Design the side upright of a cargo robot's end gate, which folds down 90° to become a shelf; 800 a year. It turns on an 8 mm screw between two lugs 17 mm apart. Measured from that pivot, the top rail's underside lies at 284 mm, and a 10 mm spring bolt passes through at 272.5 mm, parallel to the pivot. Two more rails meet its inner side. When open, it lies on a block whose top is 12.5 mm below the pivot and whose outer edge is 25 mm from it. The open gate carries 800 N at 291.5 mm, shared by two uprights. Rain, mud and knocks are normal.

Open, the upright is a cantilever over the block's edge, so it should be deep in that direction. I take 15 x 25 x 2 mm tube in S355. The 25 mm depth rests on the block with the pivot at its middle, and the 15 mm width leaves 1 mm of play at each lug.

400 N at 266.5 mm beyond the block gives 107 N m. Over 805 mm³ that is about 130 MPa. If the load sits at one side and one upright takes it all, it is 265 MPa, still below yield.

The pivot holds the short end down with 400 x 266.5 / 25 = 4.3 kN, which presses on the two walls with 133 MPa.

The tube is sawn to 293 mm, 9 mm of it below the pivot. The pivot's hole is 8.5 mm and the bolt's 11 mm, for free movement after coating. Both lie where bending is small.

The top rail is only 15 mm wide, so at the upright's top it leaves the bore open by 3 mm on each side. Rain runs in there and out at the open foot, and the coat hardly reaches into the bore, which would rust. So I have the bore waxed after coating, with a lance from the open foot, before the gate is hung.

The model, in build123d:

```python
"""Gate stile, along x about its middle: the pivot is at x = -137.5, and z is the depth."""

import math
from build123d import *

RIGHT, LEFT = SIDES = (-1, 1)
DECK_Z = 635
RAIL = (15, 15, 1.5)
RAIL_Z = (793, 945)
STILE, GATE_STOP = (15, 25, 2), (12, 17, 6)  # the stiles are deep, and lie on blocks when the gate is open: it bears a crate or a sitter
GATE_PIVOT_Z = DECK_Z + GATE_STOP[2] + STILE[1] / 2
STILE_HEEL = 9
GATE_LUG_T = 4
GATE_PLAY = 1
GATE_SHOULDER = (8, STILE[0] + 2 * (GATE_PLAY + GATE_LUG_T))  # each stile turns on a shoulder screw between two lugs
LATCH_D = 10
LATCH_DROP = 19


def polar(length, angle):
    return Vector(length * math.cos(math.radians(angle)), length * math.sin(math.radians(angle)))


STILE_L = RAIL_Z[1] - RAIL[1] / 2 - GATE_PIVOT_Z + STILE_HEEL


def tube_radius(section):
    """Outside corner radius of a stock tube."""
    return 1.5 * section[2]


def sawn_tube(section, length, mitres=(0, 0)):
    """Stock tube along x, centred; a mitre moves the cut toward +x on the +y side."""
    wide, high, wall = section
    with BuildPart() as tube:
        with BuildSketch(Plane.YZ):
            RectangleRounded(wide, high, tube_radius(section))
            RectangleRounded(wide - 2 * wall, high - 2 * wall, tube_radius(section) - wall, mode=Mode.SUBTRACT)
        extrude(amount=length / 2 + wide, both=True)
        for end, mitre in zip(SIDES, mitres):
            split(bisect_by=Plane((end * length / 2, 0, 0), z_dir=polar(end, -mitre)), keep=Keep.BOTTOM)
    return tube.part


GATE_HOLE = GATE_SHOULDER[0] + 0.5
STILE_HOLES = ((STILE_HEEL - STILE_L / 2, GATE_HOLE), (STILE_L / 2 + RAIL[1] / 2 - LATCH_DROP, LATCH_D + 1))

with BuildPart() as stile:
    add(sawn_tube(STILE, STILE_L))  # the bore is waxed after coating: rain runs in beside the top rail
    with BuildSketch(Plane.XZ):
        for x, diameter in STILE_HOLES:
            with Locations((x, 0)):
                Circle(diameter / 2)
    extrude(amount=STILE[0], both=True, mode=Mode.SUBTRACT)

result = stile.part
```
